Hot agar reaches a dish through a short rigid nozzle that passes through the machine's window. Design its straight body. Datum: the front panel's face, z forward, all on one axis.

- Holder: 12 thick, z −15 to −3, with a slot 10 wide that opens upward. An M4 screw presses from the side.
- Window pane: z 31 to 35, with an 18 hole. The pane is pulled off forwards while the nozzles stay in place.
- Spout: tube 6 outside, 4 bore, welded on at z −21.1.
- Inlet, in front of the pane: a hose fitting with an M8 thread 7 long. Its nose reaches 10.95 below its shoulder and seals on a flat floor through a silicone ring 1 thick, squeezed to 0.8.

Pressure is about 0.5 bar. The nozzle is sterilised at 121 °C, and agar must not collect in corners. 200 a year.

Medium, welding and sterilising call for stainless 316, turned from bar and drilled from both ends.

A 4 mm bore runs right through and matches the spout, so there is no step at the joint. At the rear I leave a stub 6 mm across and 4 mm long. Tube and stub then have the same 1 mm wall, and the butt weld heats both sides alike.

A neck of 9.94 mm drops into the holder's slot. Shoulders at each end, with 0.1 mm of play, fix the nozzle lengthwise, and the side screw only has to clamp.

The main body is 14 mm across, which leaves 3 mm of wall round the M8 thread. It ends at z 52, 17 mm in front of the pane, where the fitting can be reached. The 16 mm collar there still passes the 18 mm hole. The port's flat floor lies 11.75 mm deep: the fitting's nose plus its ring, squeezed from 1 mm to 0.8 mm. The seal sits there, so the thread stays dry.

The part in CadQuery (millimetres):

```python
"""Nozzle body. z points to the front; z = 0 is the front panel's face."""

import cadquery as cq

PITCH = {2: 0.4, 3: 0.5, 4: 0.7, 5: 0.8, 6: 1.0, 8: 1.25}
NOZZLE_FRONT = -52
NOZZLE_D = 14
NOZZLE_NECK = 10
NOZZLE_BORE = 4
HOLDER_Y = 3
HOLDER_T = 12
HOLDER_BACK = HOLDER_Y + HOLDER_T
SPOUT_D = 6
SPOUT_STUB = 4
INLET_THREAD = 8


def tap(body, size, depth):
    """A blind thread, with its pilot hole three pitches deeper."""
    return (
        body.faces(">Z").workplane().hole(size, depth)
        .faces(">Z").workplane().hole(size - PITCH[size], depth + 3 * PITCH[size])
    )


r, neck, front, back = NOZZLE_D / 2, NOZZLE_NECK / 2 - 0.03, -NOZZLE_FRONT, -HOLDER_BACK - 0.1
end = back - 2 - SPOUT_STUB
body = (
    cq.Workplane("XZ")
    .polyline([
        (0, end),
        (SPOUT_D / 2, end),
        (SPOUT_D / 2, back - 2),
        (r, back - 2),
        (r, back),
        (neck, back),
        (neck, 0.1 - HOLDER_Y),
        (r, 0.1 - HOLDER_Y),
        (r, front - 7),
        (r + 1, front - 6),
        (r + 1, front - 0.5),
        (r + 0.5, front),
        (0, front),
    ])
    .close()
    .revolve(360, (0, 0), (0, 1))
    .faces(">Z").workplane().hole(NOZZLE_BORE)
)

result = tap(body, 8, INLET_THREAD)
```
